In a small drone motor, this part joins the spinning bell to two ball bearings in the fixed base. With the base's underside as datum, the bearings (4 mm bore, inner rings 5.6 mm across) occupy 1.5 to 5.5 mm and 8.5 to 12.5 mm. The bell's hub begins at 13.1 mm and has a 3 mm reamed bore 4.9 mm deep. At 15.8 mm the hub narrows to the propeller's M5 stud, and the bore runs on into it.

The propeller pulls the bell upward with 12 N at up to 29,000 rpm; its torque goes straight through the bell. An M2 × 5 screw with a 0.3 mm washer retains the bell from below, and users take it off by hand to clean out grit. The number needed is 800 a year.

The bell must run true and still slide out by hand, so the shaft is turned from stainless steel 420 and hardened. Journal and pin are then ground in one holding, which keeps them on one axis.

The journal is 3.992 mm in diameter, a sliding fit in the bearings. A 5.4 mm collar fills the 0.6 mm between upper bearing and hub. It is smaller than the inner ring, so it touches nothing that stands still.

The pin enters the hub by 4.5 mm. Its first 2.2 mm measures 3.012 mm, a light press that centres it. The rest is 2.98 mm and leaves room for retaining compound without straining the hub farther up.

The lower end stops at 1.4 mm, 0.1 mm below the bearing's face. The washer seats on the shaft, so tightening the screw doesn't load the balls. Thrust takes up that play and passes through screw and washer to the lower bearing. The M2 thread is 5.6 mm deep for the 4.7 mm of screw that enters, and leaves a 1 mm wall.

CAD program (build123d, mm):

```python
"""Motor shaft."""

from build123d import *

CAP_FLOOR = 13.1
BEARING_BORE = 4
BEARING_W = 4
BEARING_Z = (1.5, 8.5)
TUBE_TOP = BEARING_Z[1] + BEARING_W
COLLAR_D, PIN_D, PIN_L = 5.4, 3, 4.5
PIN_PRESS, PIN_GRIP, PIN_PLAY = 0.012, 2.2, 0.02  # a light press in the thick hub only; inside the stud the pin is bonded and strains nothing
SHAFT_TAP = 5.6
SHAFT_DRILL = 6.8
SHAFT_END = BEARING_Z[0] - 0.1  # the washer seats on the shaft, so that the screw doesn't load the balls
JOURNAL_D = BEARING_BORE - 0.008  # g6: the bell slides in and out by hand; its unbalance turns with the inner rings, so only the outer ones are tight
LEAD_IN = 0.3


def section(points):
    """A half section (radius, height) for a revolve about z."""
    with BuildSketch(Plane.XZ, mode=Mode.PRIVATE) as half:
        Polygon(*points, align=None)
    return half.sketch


journal, pin, tip, c, low = JOURNAL_D / 2, (PIN_D + PIN_PRESS) / 2, (PIN_D - PIN_PLAY) / 2, LEAD_IN, SHAFT_END
step, top = CAP_FLOOR + PIN_GRIP, CAP_FLOOR + PIN_L
with BuildPart() as shaft:
    revolve(section([(1, low), (journal - c, low), (journal, low + c), (journal, TUBE_TOP), (COLLAR_D / 2, TUBE_TOP), (COLLAR_D / 2, CAP_FLOOR), (pin, CAP_FLOOR),
                     (pin, step), (tip, step), (tip, top - c), (tip - c, top), (0, top),
                     (0, low + SHAFT_DRILL + 0.3), (0.8, low + SHAFT_DRILL), (0.8, low + SHAFT_TAP), (1, low + SHAFT_TAP)]))

result = shaft.part
```
